This piece closes the underside of a desk robot's round base and props its middle: a 70 N push at the face, 153 mm above the desk, comes down through a 58 mm steel disc whose underside is at height 12.8. Heights are from the desk, x and y from the centre, +y at the back; the cover above has a rebate of 71.05 mm radius from height 7, and bosses for 2.2 mm screws that end at height 8 on the diagonals, at radii 32.3 and 57, the outer four above 12 x 2 mm rubber feet. A socket board lies at height 7.6 on screws at x ±19, y 57, with an 8.94 x 3.26 USB mouth at the back and a 6 x 3 key 13° toward +x, both centred at height 10.8; the cover presses a 3.2 mm harness down at x -6, y 29, height 7, and 20,000 are needed yearly.

The push puts 70 x (153 - 12.8) = 9.8 N m on the disc. A ring wall of 26 mm radius therefore rises from the floor to the disc, just inside its rim, and the four inner screws tie floor and cover together beside it. Eight ribs spread the load outward.

ABS, injection moulded, suits a visible skin with many bosses; the floor is 2 mm thick. Screw heads sit in wells under 1.6 mm roofs. The outer wells open into recesses 1 mm deep, so the feet hide those screws and still stand 1 mm proud.

The lip has a radius of 70.6 mm, which leaves 0.45 mm a side in the rebate. Tongues on it close the USB and key openings from below. Those openings can then run out into the seam, and no side core is needed. The harness lies in two notches, one in the ring and one in a short wall at y 33.7, and the cover presses between them.

The model, in build123d:

```python
"""Base bottom."""

import math
from build123d import *

WALL, THIN, RIB = 2, 1.6, 1.4  # shells, inner pieces, ribs
DRAFT, RIB_DRAFT = 1.2, 0.6  # degrees
PLAY, LEAD_IN = 0.1, 0.3  # a side, between moulded pieces
LIP_H = 1.5
REBATE_IN = 0.95
PILOT, CLEAR, BOSS, WELL = 1.8, 2.5, 4.4, 5.2  # for a 2.2 mm screw: pilot hole, clearance hole, boss and the well for its head
PILOT_DEPTH = 5.8
BOARD_T = 1.6
HARNESS_D = 3.2
BASE_R = 72
BASE_Z = 18
BASE_PLAY = 0.45  # a side, at the half-lap
SKIRT_Z, SOLE_Z, SOLE_R = 7, 1, 66  # foot of the upright rim, underside, and where its bevel begins
FOOT_R, FOOT_D, FOOT_H, BASE_SCREW_Z = 57, 12, 2, 8  # four feet over the closing screws
BALLAST_T = 2.5
PROP_R = 26
TIE_R = 32.3
SOLE_RIB_Z = 7.4
CLAMP_X, CLAMP_Y, CLAMP_Z = -6, 33.7, 7  # the base harness lies in two notches, and a tongue of the top presses it down between them
SOCKET_Y = 48
SOCKET_Z = 7.6
SOCKET_HOLES = [(-19, 57), (19, 57)]
USB_Y = 71.6
USB_W = 8.94
USB_H = 3.26
POWER_ANGLE = -13
POWER_W = 6
POWER_H = 3
PORT_Z = SOCKET_Z + BOARD_T + USB_H / 2
WAIST_Z = 17.3
BALLAST_Z = WAIST_Z - WALL - BALLAST_T
Z = Vector(0, 0, 1)
FAR = 150
CUT = Mode.SUBTRACT


def tan(degrees):
    return math.tan(math.radians(degrees))


def polar(r, degrees, z=0):
    return Vector(r * math.cos(math.radians(degrees)), r * math.sin(math.radians(degrees)), z)


def across(y):
    """The plane at y on which a sketch has the product's x and z; it faces forward."""
    return Plane.XZ.offset(-y)


def rod(at, way, d, length, draft=0):
    """A pin or boss, d across at `at`, that widens along `way` by the draft."""
    plane = Plane(origin=at, z_dir=way)
    return Solid.make_cone(d / 2, d / 2 + length * tan(draft), length, plane) if draft else Solid.make_cylinder(d / 2, length, plane)


def pilot(at, way, depth=PILOT_DEPTH, d=PILOT, draft=RIB_DRAFT):
    """A cored hole with a lead-in."""
    profile = section([(0, 0), (d / 2 + LEAD_IN, 0), (d / 2, LEAD_IN), (d / 2 - depth * tan(draft), depth), (0, depth)])
    return Solid.revolve(Plane(origin=at, z_dir=way) * profile, 360, Axis(at, way))


def section(points):
    """A face in the XZ plane through points (radius, height)."""
    return Face(Wire.make_polygon([(r, 0, z) for r, z in points]))


def block(x, y, z, narrows=None):
    """A box between pairs of coordinates; as a rib or pocket it narrows toward the given direction."""
    box = Solid.make_box(*(abs(b - a) for a, b in (x, y, z)), Plane((min(x), min(y), min(z))))
    if narrows is None:
        return box
    root, *_, tip = box.faces().sort_by(Axis((0, 0, 0), narrows))
    return Solid.extrude_taper(root if root.normal_at().dot(narrows) > 0 else -root, tip.center() - root.center(), RIB_DRAFT)


def base_screws(r=FOOT_R):
    return [polar(r, 45 + 90 * k) for k in range(4)]


def ring_rib(r, root, tip):
    """A round rib about z between two heights."""
    narrow = RIB / 2 - abs(tip - root) * tan(RIB_DRAFT)
    return Solid.revolve(section([(r - RIB / 2, root), (r + RIB / 2, root), (r + narrow, tip), (r - narrow, tip)]), 360, Axis.Z)


def rear_notches():
    """Openings for the USB plug and the power key, open toward the base's seam: angle from the back, half width, bottom, top."""
    return [(angle, w / 2 + 2 * PLAY, PORT_Z - h / 2 - PLAY, PORT_Z + h / 2 + PLAY) for angle, w, h in ((0, USB_W, USB_H), (POWER_ANGLE, POWER_W, POWER_H))]


def usb_relief(low, high, out=USB_Y - 1):
    """Lets the socket board reach into the wall."""
    return block((-6.5, 6.5), (BASE_R - 5, out), (low, high))


def base_wells(grow=0):
    return [rod(p + Z * (BASE_SCREW_Z - THIN + grow), -Z, WELL + 2 * grow, BASE_SCREW_Z - THIN + grow - SOLE_Z - 1.5 * bool(grow), DRAFT) for p in base_screws() + base_screws(TIE_R)]


floor, lip = SOLE_Z + WALL, BASE_R - REBATE_IN - BASE_PLAY
board = [Vector(x, y, SOCKET_Z) for x, y in SOCKET_HOLES]
with BuildPart() as bottom:
    with BuildSketch(Plane.XZ) as profile:
        Polygon((0, SOLE_Z), (SOLE_R, SOLE_Z), (BASE_R - 0.3, SKIRT_Z), (lip, SKIRT_Z), (lip - 0.05, SKIRT_Z + LIP_H), (lip - 1.05, SKIRT_Z + LIP_H), (lip - 1.1, SKIRT_Z + 0.4),
                (SOLE_R - 0.8, floor), (0, floor), align=None)
        fillet(profile.vertices().group_by(Axis.Y)[0].sort_by(Axis.X)[-1], 3)
    revolve(axis=Axis.Z)
    add([rod(p + Z * (floor + 0.8), -Z, FOOT_D + 2.4, 1.3, 30) for p in base_screws()] + base_wells(THIN))
    add([rod(p, -Z, BOSS, p.Z - floor + 0.5, DRAFT) for p in board])
    add([ring_rib(PROP_R, floor - 0.5, BALLAST_Z), block((CLAMP_X - 5, 0), (CLAMP_Y - RIB / 2, CLAMP_Y + RIB / 2), (floor - 0.5, CLAMP_Z + 3), Z)])
    add([block((PROP_R, SOCKET_Y + 2 if a == 90 else SOLE_R), (-RIB / 2, RIB / 2), (floor - 0.5, SOLE_RIB_Z), Z).rotate(Axis.Z, a) for a in range(0, 360, 45)])
    with BuildSketch(across(CLAMP_Y + 1)):  # the harness's notches, with a wide mouth
        with Locations((CLAMP_X, CLAMP_Z)):
            Circle(HARNESS_D / 2)
            Polygon((-HARNESS_D / 2, 0), (HARNESS_D / 2, 0), (HARNESS_D, BALLAST_Z), (-HARNESS_D, BALLAST_Z), align=None)
    extrude(amount=CLAMP_Y - PROP_R + 5, mode=CUT)
    add([block((-14, 14), (y - RIB / 2, y + RIB / 2), (floor - 0.5, SOCKET_Z), Z) for y in (SOCKET_Y + 2, SOCKET_Y + 14)])
    add(usb_relief(SOCKET_Z, BASE_Z, FAR), mode=CUT)
    rim = rod(Z * SKIRT_Z, Z, 2 * BASE_R - 0.2, 6) - rod(Z * SKIRT_Z, Z, 2 * (lip - 1.05), 6)
    add([rim & block((PLAY - w, w - PLAY), (0, FAR), (SKIRT_Z, low)).rotate(Axis.Z, a) for a, w, low, _ in rear_notches()])  # tongues that close the notches
    add(usb_relief(SOCKET_Z, BASE_Z), mode=CUT)
    add(base_wells() + [rod(p + Z * FOOT_H, -Z, FOOT_D + 0.4, FOOT_H) for p in base_screws()] + [rod(p, Z, CLEAR, 10) for p in base_screws() + base_screws(TIE_R)], mode=CUT)
    add([pilot(p, -Z, 5.5) for p in board], mode=CUT)

result = bottom.part
```
